This is the fixed part of a flat motor that pans a drone's camera. It carries the windings and both bearings. Datum: its mounting face, with z along the axis into the motor.

It is screwed to a 1 mm plate with three 1.8 mm holes on a 13 mm circle. The motor's lead passes the plate opposite one of these holes, also 6.5 mm from the axis.

Two ball bearings, 4 × 7 × 2 mm, sit at z = 1.2 to 3.2 and 4.7 to 6.7. A magnet on the shaft turns below the first. The stator has an 8.3 mm bore, is 3.2 mm high and starts at z = 2.9; its windings overhang by 0.5 mm. A turning cup, 28 mm across, begins at z = 2.3.

The camera hangs off-centre and tilts the shaft with 0.025 N m. The motor's torque peaks at 0.055 N m. We build 50,000 a year.

0.025 N m across bearings whose middles are 3.5 mm apart loads each with about 7 N. That is little, but both seats must share one axis for the sensor and a small air gap. I turn the base from 6061-T6 bar, then drill, tap and anodise it.

The seats are bored to 6.99 mm, 0.01 mm tight on the outer rings. They are plugged during anodising, since a coat 0.01 mm thick would narrow them by about 0.01 mm and double that grip. A 6.2 mm land between them stops both rings at the right distance. The tube outside is 8.26 mm across, which leaves 0.02 mm all round for adhesive under the stator and a wall of 0.63 mm over the bearings. A step 9.1 mm across holds the stator at z = 2.9.

The flange is 28 mm across, to cover the cup, and 2 mm thick. This leaves 0.4 mm under the windings and 0.3 mm under the cup's lip, and gives the M1.6 threads 2 mm of metal. A 1.8 mm hole passes the lead.

CAD program (CadQuery, mm):

```python
"""Pan base."""

import math
import cadquery as cq

BEARING_GRIP = 0.01
GIMBAL_PLATE = 2
GIMBAL_TUBE = 6.7
BASE_PCD = 13
PAN_D = 28


def polar(radius, degrees):
    return radius * math.cos(math.radians(degrees)), radius * math.sin(math.radians(degrees))


def bearing_holder(rim_d, plate, collar, stator_z, tube_d, top, seat_d, seats, play=-BEARING_GRIP):
    """Outside and bore of a motor's base, each from the tube's end down: a plate, a step for the stator, and two bearing seats, the first with the given play."""
    rim, tube_r, near, seat, land = rim_d / 2, tube_d / 2 - 0.02, (seat_d + play) / 2, (seat_d - BEARING_GRIP) / 2, seat_d / 2 - 0.4
    outside = [(tube_r - 0.2, top), (tube_r, top - 0.2), (tube_r, stator_z), (collar, stator_z), (collar, plate), (rim, plate), (rim, 0.3), (rim - 0.3, 0)]
    return outside, [(near + 0.2, top), (near, top - 0.2), (near, seats[1]), (land, seats[1]), (land, seats[0]), (seat, seats[0]), (seat, 0.3), (seat + 0.3, 0)]


SMALL_BEARING = (7, 2)
GIMBAL_STATOR = (8.3, 2.9, 3.2)
BASE_SCREWS = [polar(BASE_PCD / 2, a) for a in (0, 120, 240)]
LEAD_HOLE = (-BASE_PCD / 2, 0)
LEAD_D = 1.8


def base_profile(d):
    bore, z, _ = GIMBAL_STATOR
    return bearing_holder(d, GIMBAL_PLATE, bore / 2 + 0.4, z, bore, GIMBAL_TUBE, SMALL_BEARING[0], (3.2, GIMBAL_TUBE - SMALL_BEARING[1]))


d = PAN_D

outside, bore = base_profile(d)
base = cq.Workplane("XZ").polyline(outside + bore[::-1]).close().revolve(360, (0, 0), (0, 1))

screws = cq.Workplane("XY", origin=(0, 0, -1)).pushPoints(BASE_SCREWS).circle(1.6 / 2).extrude(4)
lead = cq.Workplane("XY", origin=(0, 0, -1)).pushPoints([LEAD_HOLE]).circle(LEAD_D / 2).extrude(4)

result = base.cut(screws).cut(lead)
```
